- Hinge pin for the eyes of an air cylinder that swings a pair of arms.
- The eye is 25 mm wide with a 20 mm bore. It sits in a 26 mm gap between two 12.7 mm steel plates, both reamed 20 mm. Each bore has a 0.5 mm chamfer on one face only; in half of the pairs of plates, that is not the free face.
- One outer plate face is free. It has M5 threads 15.5 mm to each side of the bore, for M5 × 16 screws. The plate's tip is rounded to 22 mm radius.
- Load: up to 3.9 kN, if one cylinder has to hold both arms.
- At the crank end, the eye turns about 90 degrees at each swing.
- A fitter must be able to draw the pin from one side with hand tools.
- Dusty hall. Twenty pieces a year.

The pin goes in from one side and must neither turn nor creep out, so it has a flange with two screws. The 42 mm flange stays within the plate's 44 mm tip, and at 4 mm thick it lets an M5 × 16 screw enter 12 mm of the 12.7 mm plate.

The shank is 19.97 mm, a slide fit in the reamed bores. It crosses the 51.4 mm stack and stands out 2 mm. With 3.9 kN spread over the eye, bending is about 33 MPa. Strength is easy; wear from the turning eye decides the material. The pin is turned from 42CrMo4, induction hardened and ground.

Under the flange the shank is relieved to 19 mm, so the grinding wheel can run out. The relief's 1 mm radius meets the flange at 21 mm diameter, so the flange seats flat only where the bore has its 0.5 mm chamfer. On a sharp edge it stands off about 0.13 mm: where the free face has no chamfer, the bore must get one of 0.5 mm before the pin is fitted. A 1 mm chamfer at the tip finds the second plate.

With its screws out, the flange still lies flat on the plate, and plain screw holes alone would give no tool a hold to draw the pin from one side. So the flange also has two M5 threads right through, 31 mm apart, on a line square to that of the screw holes. The two fixing screws, turned into them, push the flange up to 12 mm off the plate, and a bar behind it does the rest.

CAD program (CadQuery, mm):

```python
"""Short pin."""

from math import sqrt
import cadquery as cq

HEAVY = 12.7
CLEAR = {4: 4.5, 5: 5.5, 6: 6.6, 8: 9, 10: 11, 12: 13.5, 16: 17.5, 20: 22}
LEAD_IN = 0.5
CLEVIS_GAP = 26
PIN_FIT = 19.97
PIN_HEAD_D = 42
PIN_HEAD = 4
PIN_TAIL = 2
PIN_SCREWS = 31
UNDERCUT_D, UNDERCUT_R = 19, 1
CLEVIS_GRIP = CLEVIS_GAP + 2 * HEAVY

grip = CLEVIS_GRIP

r, rim, tip, cove = PIN_FIT / 2, PIN_HEAD_D / 2, -grip - PIN_TAIL, UNDERCUT_D / 2 + UNDERCUT_R
undercut_start = -UNDERCUT_R - sqrt(UNDERCUT_R**2 - (cove - r) ** 2)

pin = (
    cq.Workplane("XZ")
    .moveTo(0, tip)
    .lineTo(r - 1, tip)
    .lineTo(r, tip + 1)
    .lineTo(r, undercut_start)
    .threePointArc((UNDERCUT_D / 2, -UNDERCUT_R), (cove, 0))
    .lineTo(rim, 0)
    .lineTo(rim, PIN_HEAD - LEAD_IN)
    .lineTo(rim - LEAD_IN, PIN_HEAD)
    .lineTo(0, PIN_HEAD)
    .close()
    .revolve(360, (0, 0), (0, 1))
)

# The fixing screws, turned into the two threads, push the flange off the plate.
pin = (
    pin.faces(">Z").workplane(origin=(0, 0, PIN_HEAD))
    .rarray(PIN_SCREWS, 1, 2, 1)
    .hole(CLEAR[5])
    .faces(">Z").workplane(origin=(0, 0, PIN_HEAD))
    .rarray(1, PIN_SCREWS, 1, 2)
    .hole(5)
)

result = pin
```
